At the bottom of an electric push rod, three things share one axis: the rod, a clamped foot and, below it, a block that must swivel freely. Design the pin that joins them. Datum: the rod's lower face, measured downward.

- Rod: male M5 stud, 5.5 mm long.
- Foot: from 0 to 18 mm, reamed bore of 8 mm. It must not shift along the pin. An M4 set screw with a flat 2.5 mm tip points at the axis, 11 mm down.
- Swivel block: 11.8 mm high, directly under the foot, reamed bore of 8 mm. It turns slowly with the mechanism and carries the load both ways.
- Thrust 60 N, 80 N at the peak.
- It has to be tightened from below with an ordinary spanner.
- Clinic air and wiping. Ten a year.

Everything but the spanner's grip is round, so I turn it from 303 bar, which cuts cleanly and stands wiping. The shank is 7.96 mm, a sliding fit in both reamed bores, and 30 mm long: 18 for the foot and 12 for the block, which leaves the block 0.2 mm of play.

A head below keeps the block on. It's a hexagon, 10 mm across flats and 4 mm high, so it's also what the spanner turns.

At 11 mm a groove, 7 mm in diameter and 3.4 mm wide, takes the set screw's tip. The screw's grip holds the foot in height: tightened to 1 N m it presses with about 1250 N, and at a friction of 0.15 that holds about 190 N, against the peak of 80 N. The groove is 0.9 mm wider than the tip and doesn't set the height, so tighten the screw with the block resting on the head and a 0.2 mm feeler between block and foot. Any burr the screw raises stays below the running diameter, so the pin can still be drawn out.

The M5 thread is 6.8 mm deep for the 5.5 mm stud. Beside it, at least 24 mm² of steel remains, so 80 N gives about 3 MPa.

The part in build123d (millimetres):

```python
"""Rod end."""

import functools
from build123d import *

UP = (0, 0, 1)
FRONT = (1, 0, 0)
FAR = (0, 1, 0)
UNDER = (Align.CENTER, Align.CENTER, Align.MAX)
PITCH = {2.5: 0.45, 3: 0.5, 4: 0.7, 5: 0.8, 6: 1, 8: 1.25, 16: 2}
ROD_D = 8
ROD_FIT = ROD_D - 0.04  # the rod end slides in the reamed bores of foot and swivel block
FOOT_T = 18
SWIVEL_H = 12
LOCK_Z, GROOVE_D, GROOVE_W, GROOVE_FLANK = -11, 7, 3.4, 0.9  # the foot's set screw stands in a groove of the rod end


def seat(point, way=UP, along=None):
    """A place on a face: z points out of the face."""
    way, along = Vector(way).normalized(), Vector(along or (FRONT if abs(way[0]) < 0.9 else FAR))
    return Location(Plane(point, along - way * along.dot(way), way))


def drill(points, way, d, depth):
    with Locations(*[seat(p, way) for p in points]):
        Cylinder(d / 2, depth, align=UNDER, mode=Mode.SUBTRACT)


def tap_blind(points, way, m, depth):
    """A thread, and the tap drill's hole three pitches deeper."""
    drill(points, way, m, depth)
    drill(points, way, round(m - PITCH[m], 1), depth + 3 * PITCH[m])


def outline(corners):
    """A face through corners (x, y) or (x, y, radius)."""
    with BuildSketch(mode=Mode.PRIVATE) as shape:
        with BuildLine():
            Polyline(*[c[:2] for c in corners], close=True)
        make_face()
        for x, y, r in (c for c in corners if len(c) > 2):
            fillet(shape.vertices().sort_by_distance((x, y, 0))[0], r)
    face = shape.face()
    return face if face.normal_at().Z > 0 else -face


def turned(profile):
    revolve(Plane.XZ * outline(profile), Axis.Z)


ROD_END_L, ROD_END_HEX, ROD_END_HEAD = FOOT_T + SWIVEL_H, 10, 4
ROD_END_GROOVE = [(ROD_FIT / 2, LOCK_Z + GROOVE_W / 2 + GROOVE_FLANK), (GROOVE_D / 2, LOCK_Z + GROOVE_W / 2), (GROOVE_D / 2, LOCK_Z - GROOVE_W / 2), (ROD_FIT / 2, LOCK_Z - GROOVE_W / 2 - GROOVE_FLANK)]
ROD_END_PROFILE = [(0, 0), (ROD_FIT / 2 - 0.3, 0), (ROD_FIT / 2, -0.3), *ROD_END_GROOVE,
                   (ROD_FIT / 2, -ROD_END_L), (5.7, -ROD_END_L), (5.7, 0.3 - ROD_END_L - ROD_END_HEAD), (5.4, -ROD_END_L - ROD_END_HEAD), (0, -ROD_END_L - ROD_END_HEAD)]


@functools.cache
def make_rod_end():
    """The push rod's extension: the swivel block turns on it, and its groove takes the foot's set screw."""
    with BuildPart() as end:
        turned(ROD_END_PROFILE)
        with BuildSketch(Plane.XY.offset(-ROD_END_L)):
            Circle(ROD_END_HEX)
            RegularPolygon(ROD_END_HEX / 2, 6, major_radius=False, mode=Mode.SUBTRACT)
        extrude(amount=-ROD_END_HEAD, mode=Mode.SUBTRACT)
        tap_blind([(0, 0, 0)], UP, 5, 6.8)
    return end.part


result = make_rod_end()
```
